We need the stepped piston that tilts a pump's swash plate. Distances are along its axis from the casing's inner face.

The iron casing has a 45.00 mm bore from 51 to 134 mm, then a 25.00 mm bore to 154 mm. Wider rooms, 48 and 28 mm, adjoin them. From 75 to 132 mm a 28 mm wide window opens the large bore, above and below, to the drained case.

The piston travels 25 mm, between a stop at 16 mm (full flow) and one at 186 mm (least flow). At full flow the tilting pin crosses it at 91.7 mm. The pin, held by retaining compound, has a 24.97 mm shank, a 27 mm collar that sits 20 mm above the axis, and a ball 40 mm below it that moves the plate.

Oil at up to 343 bar always acts on the small end. The large end gets anything from drain to the same pressure. Mineral oil, -20 to 95 °C. Yearly need: 3,000.

With the large end drained, the small end pushes toward full flow with 491 mm² × 34.3 MPa = 16.8 kN. With both ends fed, the larger area wins by (1,590 - 491) × 34.3 = 37.7 kN.

The stops are 170 mm apart, so with 25 mm of travel the piston is 145 mm long. Its large part takes 92 mm and halts 1 mm short of the bore's step.

Both diameters run with 0.04 mm of play and seal without rings. The large one seals on the 24 mm of bore before the window and covers them at every position. The flat for the pin's collar begins 2 mm beyond them. Five grooves, 1 mm wide and 0.5 mm deep, spread the leaking oil evenly round the piston, so that it doesn't stick.

The ball pushes 40 mm off the axis and presses the piston against its bores. It is therefore turned from 16MnCr5, case-hardened and ground. The pin's hole is reamed to 25 mm.

The part in FreeCAD (millimetres):

```python
"""Servo piston, at full flow. z runs along its axis, with the casing's inner face at z = 65, and y points up."""

from math import radians, tan

import FreeCAD as App
import Part
from FreeCAD import Vector

PIVOT_X = 185
FULL_TILT = 16.6
ARM_Z = 95
SERVO_LARGE_D = 45
SERVO_SMALL_D = 25
SERVO_START = 81
SERVO_STEP = 173
SERVO_END = 226
SERVO_FLAT = 20
TILT_PIN_D = 25
LEVER_X = PIVOT_X - ARM_Z * tan(radians(FULL_TILT))
NEAR = Vector(0, -1, 0)


def land(d, start, end, edge=0.5):
    """A diameter with a chamfer at each end."""
    return [(d - 2 * edge, start), (d, start + edge), (d, end - edge), (d - 2 * edge, end)]


def plain(d, start, end):
    return [(d, start), (d, end)]


def turn(outside, grooves):
    """Revolves a turned outline about z, less its grooves."""
    runs = [(0, outside[0][1])] + outside + [(0, outside[-1][1])]
    points = [Vector(d / 2, 0, z) for d, z in runs]
    section = Part.Face(Part.makePolygon(points + points[:1]))
    body = section.revolve(Vector(0, 0, 0), Vector(0, 0, 1), 360)
    for d, start, end in grooves:
        at = Vector(0, 0, start)
        ring = Part.makeCylinder(d, end - start, at).cut(Part.makeCylinder(d / 2, end - start, at))
        body = body.cut(ring)
    return body


piston = turn(land(SERVO_LARGE_D - 0.04, SERVO_START, SERVO_STEP, 1)
              + plain(SERVO_SMALL_D - 0.04, SERVO_STEP, SERVO_END - 1) + [(23, SERVO_END)],
              [(SERVO_LARGE_D - 1, x, x + 1) for x in range(98, 135, 9)])
flat = Part.makeBox(50, 200, 14.5 + 25, Vector(-25, SERVO_FLAT, LEVER_X - 14.5))
pin_hole = Part.makeCylinder(TILT_PIN_D / 2, 44, Vector(0, SERVO_FLAT, LEVER_X), NEAR)

result = piston.cut(flat).cut(pin_hole)
Part.show(result)
```
